In the waist of a robot arm, this gear takes power from a motor's pinion to the input of a hollow reducer. Heights count downward from the reducer's input face.

- Pinion: 28 teeth, module 1.5, 20°, axis 78 mm away, teeth from 0 to 21 mm.
- Reducer input: 80 mm across, bore 43 mm, six M6 threads on a 66 mm circle.
- Support bearing: 50 x 65 x 7 mm, from 38 to 45 mm.
- A 35 mm cable tube, which turns separately, passes through the middle.
- Load: up to 33 N m when the motor's brake closes. Speed: 900 rpm.
- It runs in grease.
- 200 a year.

The centre distance and the pinion fix 76 teeth: 1.5 x (28 + 76) / 2 = 78 mm. At the 57 mm pitch radius, 33 N m makes 580 N on a tooth, which is light, but the flanks run fast for years. So the wheel is turned and hobbed in 16MnCr5 and case hardened, and its journal and spigot are ground.

The teeth are 18 mm wide, so the 21 mm pinion overlaps them by 3 mm. A 3 mm spigot centres the wheel in the reducer's 43 mm bore, and six screws pass up through it. Their 10 mm heads come within 28 mm of the axis. That limits the hub to 53.5 mm diameter, which still gives the bearing a shoulder of 1.7 mm.

The journal is 0.02 mm over 50 for a tight fit. The 37 mm bore clears the cable tube by 1 mm all round. A small cone eases the corner between hub and rim for the quench.

The part in CadQuery (millimetres):

```python
"""Waist wheel. z = 0 is the underside of the teeth and z points up, so the reducer's input face lies at z = 18."""

import math
import cadquery as cq

CLEARANCE = {3: 3.4, 4: 4.5, 5: 5.5, 6: 6.6, 8: 9, 10: 11, 12: 13.5}
LEAD_IN = 0.5  # chamfer on every seat and spigot
FIT = 0.03
PRESS = 0.02

DECK_TOP = 266
MODULE = 1.5
WHEEL_TEETH = 76
BACKLASH = 0.06
GEAR_TOP = 304
WHEEL_W = 18
WHEEL_BEARING = (50, 65, 7)
WHEEL_BORE = 37
WHEEL_HUB = 53.5
WAIST_BORE = 43


def turn(profile):
    """Revolves an outline of (diameter, z) about the z axis."""
    return cq.Workplane("XZ").polyline([(d / 2, z) for d, z in profile]).close().revolve(360, (0, 0), (0, 1))


def gear_outline(teeth):
    """Involute teeth of 20 degrees, the first on the x axis."""
    pitch, angle = MODULE * teeth / 2, math.radians(20)
    base, tip, root = pitch * math.cos(angle), pitch + MODULE, pitch - 1.25 * MODULE
    involute = lambda a: math.tan(a) - a
    half = lambda r: (math.pi * MODULE / 2 - BACKLASH) / (2 * pitch) + involute(angle) - involute(math.acos(min(base / r, 1)))
    at = lambda r, a: (r * math.cos(a), r * math.sin(a))
    radii = [root + (tip - root) * k / 5 for k in range(6)]
    step = 2 * math.pi / teeth
    outline = cq.Workplane("XY").moveTo(*at(root, -half(root)))
    for k in range(teeth):
        a = k * step
        outline = (
            outline.spline([at(r, a - half(r)) for r in radii[1:]], includeCurrent=True)
            .threePointArc(at(tip, a), at(tip, a + half(tip)))
            .spline([at(r, a + half(r)) for r in radii[-2::-1]], includeCurrent=True)
            .threePointArc(at(root, a + step / 2), at(root, a + step - half(root)))
        )
    return outline.close()


HUB_BLEND = 1  # eases the corner between hub and rim for the quench
WHEEL_SHOULDER, WHEEL_JOURNAL, WHEEL_SPIGOT = GEAR_TOP - WHEEL_W - DECK_TOP, 6.5, 3

journal, foot = WHEEL_BEARING[0] + PRESS, -WHEEL_SHOULDER - WHEEL_JOURNAL
top = WHEEL_W + WHEEL_SPIGOT

hub = turn([
    (0, foot), (journal - 2 * LEAD_IN, foot), (journal, foot + LEAD_IN), (journal, -WHEEL_SHOULDER), (WHEEL_HUB, -WHEEL_SHOULDER),
    (WHEEL_HUB, -HUB_BLEND), (WHEEL_HUB + 2 * HUB_BLEND, 0), (0, 0),
])
spigot = turn([
    (0, WHEEL_W), (WAIST_BORE - FIT, WHEEL_W), (WAIST_BORE - FIT, top - LEAD_IN), (WAIST_BORE - FIT - 2 * LEAD_IN, top), (0, top),
])
bore = cq.Workplane("XY", origin=(0, 0, foot)).circle(WHEEL_BORE / 2).extrude(top - foot)
screw_holes = cq.Workplane("XY").polarArray(66 / 2, 0, 360, 6).circle(CLEARANCE[6] / 2).extrude(WHEEL_W)

wheel = gear_outline(WHEEL_TEETH).extrude(WHEEL_W).union(hub).union(spigot).cut(bore).cut(screw_holes)

result = wheel
```
